- Keeps a brake drum concentric with its shaft, because the roller clutch beside it can't centre the drum by itself.
- Shaft: hardened and ground journal, 20 mm across.
- Drum: aluminium, bored 22 mm. The bush is pressed in and must stay there.
- Along the axis there are 4 mm between the clutch's end face and a thrust washer; the bush may stand out at neither end.
- Motion: the drum turns on the journal only while the knee straightens, up to 90°, once a step.
- The axial spring force bypasses the bush, which carries only the drum's weight and small side forces.
- Lubricated at the yearly service; some dust.
- Quantity: 50 a year.

The load is slight, so the fits are the real task. Phosphor bronze runs well on a hard journal and survives poor lubrication.

The outside is 22.05 mm, for 0.05 mm of press in the drum. The wall is only about 1 mm, and pressing closes the bore by about 0.04 mm. I therefore bore it to 20.09 mm, which leaves about 0.05 mm of running play. Bored to the finished size before pressing, it would have almost none.

A length of 4 mm, equal to the room, would leave nothing for tolerance: turned 0.1 mm too long, the bush would stand out, and the thrust washer would put the spring force on it instead of on the drum. I therefore make it 3.8 mm long, within 0.1 mm either way. Pressed in flush at the washer's end, it leaves about 0.2 mm at the clutch. Small chamfers of 0.2 mm start the press and spare the journal without using up the short bearing length.

The bush is turned complete from bar, with no finishing cut after assembly.

The model, in build123d:

```python
"""Damper bush."""

from build123d import *

BASE = (Align.CENTER, Align.CENTER, Align.MIN)
BUSH_PRESS = 0.05
JOURNAL_D = 20
PAD_SEAT = 1.5
LARGE_L = 25.5
LARGE_RECESS = 7
CLUTCH = (JOURNAL_D, 26, 16)  # HF 2016, 28.5 N m
DAMPER_BUSH_GAP = 0.2  # left at the clutch, so that a bush turned 0.1 too long still stands out at neither end
DAMPER_BUSH_D, DAMPER_BUSH_L = 22, LARGE_L + PAD_SEAT - LARGE_RECESS - CLUTCH[2] - DAMPER_BUSH_GAP  # it centres the drum for the clutch
DAMPER_BUSH_PLAY = 0.09  # its wall is thin, and pressing closes its bore by 0.04


def rims(builder, *diameters):
    """The circular edges of these diameters."""
    return [e for e in builder.edges().filter_by(GeomType.CIRCLE) if any(abs(2 * e.radius - d) < 1e-3 for d in diameters)]


bore = JOURNAL_D + DAMPER_BUSH_PLAY
outside = DAMPER_BUSH_D + BUSH_PRESS
length = DAMPER_BUSH_L
edge = 0.2

with BuildPart() as piece:
    Cylinder(outside / 2, length, align=BASE)
    Hole(bore / 2)
    if edge:
        chamfer(rims(piece, bore, outside), edge)

result = piece.part
```
